Needed 1,000 times a year, this front closes a bench supply's 201 x 62.5 mm cover, 2.5 mm thick, which slides on from the rear and stops 14 mm behind the face. From the face's centre, seen from inside, it takes M7 potentiometers at x -7, -37 and -67, y 13; flatted 12 mm sockets at x -27.5 and -46.5, y -16, pushed with 20 N; a snap-in switch for a 22.2 x 30.4 mm cut-out at (72, 1); 11.5 mm keys at (50, -6), (9, -5) and (-79, -5); a 44 x 20 x 1 mm display pane at (37, 13), under a 190 x 53 mm film glued to the face; and 3 mm lamps at (37, 0), (37, -7), (37, -14), (27, -16), (9, 7) and x -18, -48, -78, y 19. Their board, with potentiometers 10 mm high, lies 12.5 mm deep on screws at (50, -18), (9, -18), (-79, -18) and (-79, 8), and the chassis 19 mm deep on screws at x ±91, y ±15.

So many openings, bosses and seats in one piece justify a mould. The material is ABS V0, which insulates the sockets and resists burning. Everything draws along the depth, with 1 degree of draft on the main walls and no undercuts.

The face is 2.5 mm thick: the potentiometers stand 10 mm high on a board 12.5 mm deep, so they bear on its back. Cored bosses take self-tapping screws: four bosses for the board and four longer ones for the chassis.

A lip 4.5 mm long and 1.1 mm thick lies 0.3 mm inside the cover's top and sides and closes the seam. Three ribs under the top wall run on behind it as 8 mm ramps, which lift the cover's front edge onto the lip. Bringing the lip inside the cover makes the side walls 4 mm thick, so they cool more slowly than the face.

The pane drops into a 1 mm recess, with 0.2 mm of play all round, and the film laps over its rim and keeps it there. The sockets' holes have flats against turning.

The model, in CadQuery:

```python
"""Bezel."""

import cadquery as cq

CASE_W = 201
CASE_H = 62.5
COVER_T = 2.5
COVER_R = COVER_T  # inside radius of one thickness
SIDE_X = 91
BEZEL_DEEP, BEZEL_EDGE, WALL, DRAFT = 14, 4, 2.5, 1
LIP_L, LIP_T, LIP_GAP = 4.5, 1.1, 0.3  # the lip lies under the cover's top and sides
ROCKER_AT = (72, 1)
ROCKER_CUT = (22.2, 30.4)
DISPLAY_AT, WINDOW, FILTER, FILTER_T = (37, 13), (41, 16), (44, 20), 1
KEYS = {"display select": (50, -6), "set point": (9, -5), "start": (-79, -5)}
KEY_D = 11.5
KEY_PLAY = 0.5
KNOB_X, KNOB_Y, KNOB_PITCH = -37, 13, 30
KNOBS = {"volts": (KNOB_X + KNOB_PITCH, KNOB_Y), "milliamps": (KNOB_X, KNOB_Y), "watts": (KNOB_X - KNOB_PITCH, KNOB_Y)}
LAMPS = [(37, -7 * k) for k in range(3)] + [(27, -16), (9, 7)] + [(x - 11, y + 6) for x, y in KNOBS.values()]
LAMP_HOLE, POT_HOLE, LEAD_IN = 3.3, 7.3, 0.8
JACK_Y = -16
JACK_PITCH = 19.05
JACK_D = 12
JACK_FLAT = 0.6
JACKS = [(KNOB_X + i * JACK_PITCH / 2, JACK_Y) for i in (1, -1)]
BOSS_D, BOSS_HOLE, BOSS_DEEP = 6.5, 2.3, 19
BEZEL_SCREWS = [(x, y) for x in (-SIDE_X, SIDE_X) for y in (-15, 15)]
RIBS, RIB_H, RAMP_L, RAMP_H = [-60, 0, 60], 4.6, 8, 3.6  # their ramps lift the cover's front edge onto the lip
CONTROL_SCREWS = [(50, -18), (9, -18), (-79, -18), (-79, 8)]
POT_H = 10
CONTROL_DEEP = WALL + POT_H


def rounded(w, h, radius):
    return cq.Sketch().rect(w, h).vertices().fillet(radius).reset()


def flatted(d, flat, play=0):
    """A threaded neck, whose flat keeps it from turning in its panel."""
    top = flat - d / 2 - play
    return cq.Sketch().circle(d / 2 + play).push([(0, (top - d) / 2)]).rect(2 * d, top + d, mode="s").reset()


def cones(places, z, r1, r2, height):
    return (
        cq.Workplane("XY", origin=(0, 0, z))
        .pushPoints(places)
        .eachpoint(cq.Solid.makeCone(r1, r2, height), True)
    )


def bezel_skin(inset, radius, back, face, edge):
    """The bezel's outside or its room: drafted from the back to the face, where its edge is rounded."""
    return (
        cq.Workplane("XY", origin=(0, 0, back))
        .placeSketch(rounded(CASE_W - 2 * inset, CASE_H - 2 * inset, radius))
        .extrude(face - back, taper=DRAFT)
        .faces("<Z")
        .edges()
        .fillet(edge)
    )


def bezel_room():
    return bezel_skin(COVER_T + LIP_GAP + LIP_T, 1.6, BEZEL_DEEP + LIP_L, WALL, 1)


lip_x, lip_y, lip_end = CASE_W / 2 - COVER_T - LIP_GAP, CASE_H / 2 - COVER_T - LIP_GAP, BEZEL_DEEP + LIP_L

lip = (
    cq.Workplane("XY", origin=(0, COVER_R / 2, BEZEL_DEEP))  # it ends above the chassis's floor
    .placeSketch(cq.Sketch().rect(2 * lip_x, 2 * lip_y - COVER_R).vertices(">Y").fillet(COVER_R - LIP_GAP).reset())
    .extrude(LIP_L, taper=DRAFT * 0.6)
    .faces(">Z")
    .edges()
    .chamfer(0.4)
)
bezel = bezel_skin(0, COVER_R + COVER_T, BEZEL_DEEP, 0, BEZEL_EDGE).union(lip).cut(bezel_room())

for places, top in ((CONTROL_SCREWS, CONTROL_DEEP), (BEZEL_SCREWS, BOSS_DEEP)):
    bezel = bezel.union(cones(places, WALL, BOSS_D / 2, BOSS_D / 2 - 0.25, top - WALL))
    bezel = bezel.cut(cones(places, WALL, BOSS_HOLE / 2 - 0.08, BOSS_HOLE / 2 + 0.08, top - WALL))

# ribs under the top wall
ribs = (
    cq.Workplane("XY", origin=(0, 0, WALL))
    .pushPoints([(x, lip_y - RIB_H / 2) for x in RIBS])
    .rect(1.8, RIB_H)
    .extrude(lip_end + RAMP_L - WALL, taper=DRAFT * 0.6)
)
# their ramps
ramps = (
    cq.Workplane("YZ")
    .polyline([(lip_y, lip_end), (lip_y, lip_end + RAMP_L), (lip_y - RAMP_H, lip_end + RAMP_L)])
    .close()
    .extrude(lip_x, both=True)
)
bezel = bezel.union(ribs).cut(ramps)

openings = (
    cq.Workplane("XY")
    .pushPoints([ROCKER_AT])
    .rect(*ROCKER_CUT)
    .extrude(WALL)
    .pushPoints([DISPLAY_AT])
    .placeSketch(rounded(*WINDOW, 1))
    .extrude(WALL)
    .pushPoints(list(KEYS.values()))
    .circle(KEY_D / 2 + KEY_PLAY)
    .extrude(WALL)
    .pushPoints(list(KNOBS.values()))
    .circle(POT_HOLE / 2)
    .extrude(WALL)
    .pushPoints(LAMPS)
    .circle(LAMP_HOLE / 2)
    .extrude(WALL)
    .pushPoints(JACKS)
    .placeSketch(flatted(JACK_D, JACK_FLAT, 0.1))
    .extrude(WALL)
)
bezel = bezel.cut(openings)

for places, d in ((list(KNOBS.values()), POT_HOLE), (LAMPS, LAMP_HOLE)):  # lead-ins
    bezel = bezel.cut(cones(places, WALL - LEAD_IN, d / 2, d / 2 + 0.6, LEAD_IN))

# seat of the filter
seat = (
    cq.Workplane("XY")
    .pushPoints([DISPLAY_AT])
    .placeSketch(rounded(FILTER[0] + 0.4, FILTER[1] + 0.4, 1.2))
    .extrude(FILTER_T)
)
result = bezel.cut(seat)
```
